- Drives a wire clamp in a fuse holder: the tip presses on a copper tongue and the thread draws a steel cage forward.
- Datum: the tongue's face, with distances along the screw's axis; mm.
- Cage: M4 x 0.7 thread, 3.1 long. It starts 0.2 from the tongue when open and moves 5.35 towards the head.
- Housing: a well whose throat is 5.2 in diameter, with its inner rim at 12.85. The screw must stay behind this rim, and the driver reaches it through the throat.
- Tightened to 1.5 Nm, tested at 2 Nm, with a flat or a cross screwdriver.
- Indoor air, some damp.
- 800,000 a year.

The 2 Nm test decides the strength. It twists the thread's 3.14 mm core with 16 x 2,000 / (π x 3.14³) ≈ 330 MPa. Hardened to class 8.8, the screw yields in shear at about 370 MPa, so little is left to spare. I cold head it from 23MnB4, roll the thread and plate it with zinc.

The head is 6.6 mm across, so it cannot pass the 5.2 mm throat and needs no retaining ring. With a 10.1 mm shank and a 2.6 mm head the screw is 12.7 mm long, which leaves 0.15 mm of play behind the rim. The shank is long enough for the cage's full travel, which ends 8.65 mm from the tip.

The head has a 0.9 mm slot and a cross 4.4 mm wide and 1.8 mm deep, both within reach through the throat. The tip is chamfered to start in the cage and not cut the tongue.

The part in FreeCAD (millimetres):

```python
"""Terminal screw."""

from math import sin, tan
import FreeCAD as App
import Part
from FreeCAD import Vector

HEAD_D, HEAD_HEIGHT, SLOT_WIDTH, SLOT_DEPTH, CROSS_SPAN, CROSS_DEPTH = 6.6, 2.6, 0.9, 0.8, 4.4, 1.8
THREAD = 4
SHANK = 10.1


def profile(points):
    """A side outline through (x, z) or (x, z, corner radius)."""
    corners = [Vector(p[0], 0, p[1]) for p in points]
    ends, arcs = [], []
    for k, (corner, point) in enumerate(zip(corners, points)):
        a, b = ((corners[(k + way) % len(points)] - corner).normalize() for way in (-1, 1))
        if point[2:]:
            radius = point[2]
            half = a.getAngle(b) / 2
            leg = radius / tan(half)
            start, end = corner + a * leg, corner + b * leg
            middle = corner + (a + b).normalize() * (radius / sin(half) - radius)
            arcs.append(Part.Arc(start, middle, end).toShape())
        else:
            start = end = corner
            arcs.append(None)
        ends.append((start, end))
    edges = []
    for arc, (_, start), (end, _) in zip(arcs, ends, ends[1:] + ends[:1]):
        if arc:
            edges.append(arc)
        edges.append(Part.LineSegment(start, end).toShape())
    return Part.Face(Part.Wire(edges))


WING, CROSS_CORE = SLOT_WIDTH / 2, 1.1
CROSS = [(s * x, s * y) for s in (1, -1) for x, y in (
    (CROSS_SPAN / 2, -WING), (CROSS_SPAN / 2, WING), (CROSS_CORE, WING), (WING, CROSS_CORE),
    (WING, CROSS_SPAN / 2), (-WING, CROSS_SPAN / 2), (-WING, CROSS_CORE), (-CROSS_CORE, WING))]

top = SHANK + HEAD_HEIGHT
outline = profile([(0, 0), (THREAD / 2 - 0.45, 0), (THREAD / 2, 0.45), (THREAD / 2, SHANK, 0.2),
                   (HEAD_D / 2, SHANK, 0.3), (HEAD_D / 2, top, 0.4), (0, top)])
part = outline.revolve(Vector(0, 0, 0), Vector(0, 0, 1), 360)

# a PZ2 recess tapers; straight here
cross = Part.Face(Part.makePolygon([Vector(x, y, top) for x, y in CROSS + CROSS[:1]]))
part = part.cut(cross.extrude(Vector(0, 0, -CROSS_DEPTH)))

slot = Part.makeBox(HEAD_D + 1, SLOT_WIDTH, 2 * SLOT_DEPTH,
                    Vector(-(HEAD_D + 1) / 2, -SLOT_WIDTH / 2, top - SLOT_DEPTH))
part = part.cut(slot).removeSplitter()

result = part
Part.show(result)
```
